- First gear of a robot's turning axis: it brings the motor's torque down into the gear case.
- Heights count from the axle's bolting face; the motor stands above, shaft down.
- Motor shaft: hollow, its end at 166 mm, socket 14 mm wide and 24 mm deep with a closed floor, and a 4 mm cross hole 6.5 mm from its end.
- Ball bearing 6202 (15 × 35 × 11) in the housing, from 117 to 128 mm. It goes on from the motor's end.
- Mating wheel: 78 teeth, module 1.25, 20°, from 103 to 115 mm, at 59.375 mm centres.
- 5.4 N m rated, 11.5 N m peak, both ways, to 4,000 rpm, in oil.
- Yearly number: 500.

At 59.375 mm centres the pinion has 17 teeth and a root of only 18 mm. With a 15 mm bearing right beside it there is no room for a separate gear on a shaft, so teeth, journal and shank are one piece, 87.5 mm long.

It is turned from 16MnCr5, hobbed, case-hardened and ground on shank and flanks. At 4,000 rpm these teeth see more load cycles than any others in the train, and need the hard case.

The teeth are 14 mm wide, 1 mm more than the wheel at each end. Diameters fall toward the motor, from 18 mm at the neck through 15 and 14.8 to 13.98 mm, so the bearing slides on from that end and stops against the neck.

The shank leaves 0.02 mm in the socket for retaining compound, and a cross pin locks it. Since the socket is closed, a 2.5 mm hole leads its trapped air from the shank's end to the pin hole.

The model, in CadQuery:

```python
"""Motor pinion 1."""

import math
import cadquery as cq

LEAD_IN = 0.3
BALL_SEAT = 0.005
BONDED = 0.02
BACKLASH = 0.01  # off each tooth; axis 3 runs free down to -8 C, axes 1 and 2 with their gears 15 K warmer than the case
PRESSURE_ANGLE = 20
BEARING_BORE, BEARING_WIDTH = 15, 11  # 6202

# the teeth, from low to high along the axis
module, count, low, high = 1.25, 17, 102, 116
pitch = module * count
tip = pitch + 2 * module
root = pitch - 2 * module * 1.25

# the motor
nose, socket, socket_depth, pin = 14, 14, 24, 4
SHANK_SHORT, SHANK_VENT = 0.5, 2.5  # a pinion's shank ends short of its socket's floor, whose air leaves through the shank and the pin's hole
roof = 117
MOTOR_FACE = 180


def polar(r, angle):
    return r * math.cos(math.radians(angle)), r * math.sin(math.radians(angle))


def half_tooth(radius, pitch_radius, thickness):
    """Half the angle that an involute tooth takes at a radius, in degrees."""
    pressure = math.radians(PRESSURE_ANGLE)
    there = math.acos(min(1, pitch_radius * math.cos(pressure) / radius))
    return math.degrees(thickness / (2 * pitch_radius) + math.tan(pressure) - pressure - math.tan(there) + there)


def toothed():
    """The toothed part, with straight flanks below the base circle."""
    thickness = module * math.pi / 2 - BACKLASH
    foot = pitch / 2 * math.cos(math.radians(PRESSURE_ANGLE))
    radii = (foot, (foot + tip / 2) / 2, tip / 2)
    at_foot, at_middle, at_tip = (half_tooth(r, pitch / 2, thickness) for r in radii)
    middle = radii[1]
    profile = cq.Workplane("XY", origin=(0, 0, low))
    for k in range(count):
        angle = k * 360 / count
        start = polar(root / 2, angle - at_foot)
        profile = profile.lineTo(*start) if k else profile.moveTo(*start)
        profile = (
            profile.lineTo(*polar(foot, angle - at_foot))
            .threePointArc(polar(middle, angle - at_middle), polar(tip / 2, angle - at_tip))
            .lineTo(*polar(tip / 2, angle + at_tip))
            .threePointArc(polar(middle, angle + at_middle), polar(foot, angle + at_foot))
            .lineTo(*polar(root / 2, angle + at_foot))
        )
    return profile.close().extrude(high - low)


# The shank slides into the motor's hollow shaft with retaining compound, and a spring pin goes through both.
shaft_end = MOTOR_FACE - nose
shank_end = shaft_end + socket_depth - SHANK_SHORT
pin_z = shaft_end + (nose - 1) / 2  # the cross hole of the motor's shaft

neck = math.floor(root - 0.1) / 2
seat = (BEARING_BORE + BALL_SEAT) / 2
relief = (BEARING_BORE - 0.2) / 2
shank = (socket - BONDED) / 2
seat_end = roof + BEARING_WIDTH

shaft = (
    cq.Workplane("XZ")
    .polyline([
        (0, high),
        (neck, high), (neck, roof - LEAD_IN), (neck - LEAD_IN, roof),
        (seat, roof), (seat, seat_end - (seat - relief)), (relief, seat_end),
        (relief, shaft_end - 1 - LEAD_IN), (relief - LEAD_IN, shaft_end - 1),
        (shank, shaft_end - 1), (shank, shank_end - LEAD_IN), (shank - LEAD_IN, shank_end),
        (0, shank_end),
    ])
    .close()
    .revolve(360, (0, 0, 0), (0, 1, 0))
)

pin_hole = cq.Workplane("YZ", origin=(0, 0, pin_z)).circle(pin / 2).extrude(socket, both=True)
vent = cq.Workplane("XY", origin=(0, 0, pin_z)).circle(SHANK_VENT / 2).extrude(shank_end - pin_z)

result = toothed().union(shaft).cut(pin_hole).cut(vent)
```
